Design the core of a sail furler's tack terminal: it links a torsion cable to a drive unit and carries a swivelling plate. Heights are from the drive slot's floor.

- **Slot:** mouth 14.3 mm; undercut 22.4 wide, 5.8 high; top face at 10; 64 between end stops.
- **Cable thimble:** 25 broad, for a 14.0 to 14.3 fork; 20 free below its pin.
- **Pin:** 7.9 diameter, axis at 50.5, along the slot; 30.5 between head and split ring. The 15 mm ring hangs beside the fork.
- **Plate:** drops on from above; 46 bore, underside at 11.5. It runs on 6.35 balls, pitch circle 45.5, at 18.5. Its groove has two 3.6 radius arcs, centres 0.35 inside the pitch circle and 0.13 above and below the ball plane.

Loads: 14.7 kN up on the pin, 15 N m, and 2 kN up on the plate, 41 mm off axis. Salt water, no grease. Keep it under 170 g. 800 a year.

One piece takes cable pull and torque straight to the slot, with no joint to work loose. At about 53 cm³, 6061-T6 weighs about 145 g; steel would be far over. It is turned from bar, milled, reamed and hard anodised against salt and ball wear.

The hub is 45 mm, so the 46 mm bore passes over it. Its groove mirrors the plate's: 3.6 mm arcs centred 0.35 mm outside the pitch circle. Above, a cone narrows toward the top.

The 14.1 mm slot leaves 14.06 after coating and ends 22 mm below the pin. Flats 30 mm apart fit between pin head and ring, and give the ring a face to hang against. The cheeks, 7.95 mm thick, bear 14,700/(2 × 7.95 × 7.9) = 117 MPa on average. The pin holes are 8.1 mm.

The foot is 63 × 22 mm, with a 14 mm neck and 5.5 mm lips. Its ends taper to 10 mm to find the slot. The hub's underside, at 10.7 mm, clears the drive unit.

The model, in CadQuery:

```python
"""Fork body."""

import math
import cadquery as cq

RACE_R = 22.75  # midway between hub and bore
RACE_Z = 18.5
GROOVE_R = 3.6  # each groove is a pointed arch of two arcs, which keeps loaded balls on its flanks
ARCH_SHIFT, ARCH_RISE = 0.35, 0.13  # the arcs' centres lie past the ball's: 30 deg contact and 0.3 end play when anodised
HUB_GROOVE_AT = RACE_R + ARCH_SHIFT
RIM_R = 0.4  # on both edges of each groove
HEIGHT = 64
HUB_R = 22.5
HUB_Z = 10.7  # below the plate, which so turns clear of the drive unit
CONE_Z = 25.5
CONE_TOP_R = 15.2
CROWN_R = 4
GAP = 14.1  # 14 mm fork for the thimble of a torsion cable, with room for the anodising
THROAT_Z = 28.5
PIN_Z = THROAT_Z + 22
PIN_HOLE_D = 8.1  # 8.06 when anodised
FLAT_Y = 15
SCOOP_R = 12
SCOOP_Z = 38  # where the flat turns into the scoop
FOOT_R = 31.5
FOOT_W = 22
FOOT_H = 10.5
NECK_W = 14
LIP_H = 5.5
SOLE_CHAMFER = 1.5
NOSE_W = 10
NOSE_ANGLE = 30
NOSE_Y = math.sqrt(FOOT_R**2 - (NOSE_W / 2) ** 2)
SHOULDER_Y = NOSE_Y - (FOOT_W - NOSE_W) / 2 / math.tan(math.radians(NOSE_ANGLE))

# cone and hub with the inner ball groove
groove_half = math.sqrt(GROOVE_R**2 - (HUB_GROOVE_AT - HUB_R) ** 2) - ARCH_RISE
groove_floor = HUB_GROOVE_AT - math.sqrt(GROOVE_R**2 - ARCH_RISE**2)
flank = GROOVE_R * math.sqrt(0.5)  # halfway round each arc

body = (
    cq.Workplane("XZ")
    .moveTo(0, FOOT_H)
    .lineTo(HUB_R, FOOT_H)
    .lineTo(HUB_R, RACE_Z - groove_half)
    .threePointArc((HUB_GROOVE_AT - flank, RACE_Z + ARCH_RISE - flank), (groove_floor, RACE_Z))
    .threePointArc((HUB_GROOVE_AT - flank, RACE_Z - ARCH_RISE + flank), (HUB_R, RACE_Z + groove_half))
    .lineTo(HUB_R, CONE_Z)
    .lineTo(CONE_TOP_R, HEIGHT)
    .lineTo(0, HEIGHT)
    .close()
    .revolve(360, (0, 0, 0), (0, 1, 0))
)
body = body.edges(">Z").fillet(CROWN_R)
body = (
    body.edges("%CIRCLE")
    .filter(lambda e: e.radius() > CONE_TOP_R and GROOVE_R / 2 < abs(e.Center().z - RACE_Z) < GROOVE_R)
    .fillet(RIM_R)
)

# foot with a tapered nose at each end
foot = (
    cq.Workplane("XY")
    .moveTo(-NOSE_W / 2, NOSE_Y)
    .threePointArc((0, FOOT_R), (NOSE_W / 2, NOSE_Y))
    .lineTo(FOOT_W / 2, SHOULDER_Y)
    .lineTo(FOOT_W / 2, -SHOULDER_Y)
    .lineTo(NOSE_W / 2, -NOSE_Y)
    .threePointArc((0, -FOOT_R), (-NOSE_W / 2, -NOSE_Y))
    .lineTo(-FOOT_W / 2, -SHOULDER_Y)
    .lineTo(-FOOT_W / 2, SHOULDER_Y)
    .close()
    .extrude(FOOT_H)
)
body = body.union(foot)

# neck above the lips, chamfer below them
sides = (
    cq.Workplane("XZ")
    .polyline([(NECK_W / 2, LIP_H), (FOOT_R, LIP_H), (FOOT_R, HUB_Z), (NECK_W / 2, HUB_Z)])
    .close()
    .polyline([(FOOT_W / 2 - SOLE_CHAMFER, 0), (FOOT_W / 2, 0), (FOOT_W / 2, SOLE_CHAMFER)])
    .close()
    .extrude(FOOT_R, both=True)
)
body = body.cut(sides).cut(sides.mirror("YZ"))

# slot, and a scooped flat on each cheek
cheeks = (
    cq.Workplane("YZ")
    .pushPoints([(y, SCOOP_Z + HEIGHT / 2) for y in (-FLAT_Y - SCOOP_R, FLAT_Y + SCOOP_R)])
    .slot2D(HEIGHT + 2 * SCOOP_R, 2 * SCOOP_R, 90)
    .moveTo(0, THROAT_Z + HEIGHT / 2)
    .rect(GAP, HEIGHT)
    .extrude(HUB_R, both=True)
)
body = body.cut(cheeks)

pin_hole = cq.Workplane("XZ").moveTo(0, PIN_Z).circle(PIN_HOLE_D / 2).extrude(HUB_R, both=True)
body = body.cut(pin_hole)

result = body
```
